- Carries a folding landing leg on its pivot screw and keeps the leg's two plates apart.
- Datum: the leg's middle plane, on the pivot axis.
- The plates are 1.52 mm thick, with inner faces at ±3 mm and reamed 4.5 mm seats. Their heads have a radius of 4 mm.
- The screw is M2.5 steel and stands still while the leg turns through 100 degrees by hand.
- Friction washers press on the plates' outer faces at ±4.52 mm with 740 N. The bush must pass this squeeze from plate to plate, but never touch the washers.
- A hard touchdown adds about 200 N across the axis.
- Grit and dry weather; 2,000 a year.

A steel screw turning in a small bore without oil suggests brass, and C360 cuts cleanly on the lathe.

The collar is 6 mm long, which sets the plates' distance, and 6 mm across. Outside the 4.5 mm seats it offers 12.4 mm² to each plate, so the squeeze gives 740 / 12.4 = 60 MPa.

A spigot at each end, 4.4 mm in diameter, centres a plate with 0.1 mm of play. It is 1.2 mm long and ends 0.32 mm inside the plate's outer face, so the washers press on the plates alone and the brake keeps its full force.

The bore is reamed to 2.6 mm and runs through all 8.4 mm. At touchdown it bears 200 / (8.4 x 2.5) = 9.5 MPa. Small chamfers at the spigots and bore help the plates and the screw in.

CAD program (build123d, mm):

```python
"""Pivot bush. The collar spaces the leg plates, the spigots carry them, and the bore turns on the pivot screw."""

from build123d import *

EDGE_BREAK, MOUTH = 0.2, 0.15
LEG_GAP = 6  # between the leg's plates; with them and two 0.5 mm washers the leg just fills the 10 mm wide bracket that holds it, so that no squeeze is lost in bending the bracket's sides
SLEEVE_D = 6
PIVOT_BORE, BUSH_SEAT, BUSH_PLAY, BUSH_SPIGOT = 2.6, 4.5, 0.1, 1.2

with BuildPart() as bush:
    Cylinder((BUSH_SEAT - BUSH_PLAY) / 2, LEG_GAP + 2 * BUSH_SPIGOT)
    chamfer(bush.edges().filter_by(GeomType.CIRCLE), EDGE_BREAK)
    Cylinder(SLEEVE_D / 2, LEG_GAP)
    Hole(PIVOT_BORE / 2)
    chamfer(bush.edges(Select.LAST).filter_by(GeomType.CIRCLE), MOUTH)

result = bush.part
```
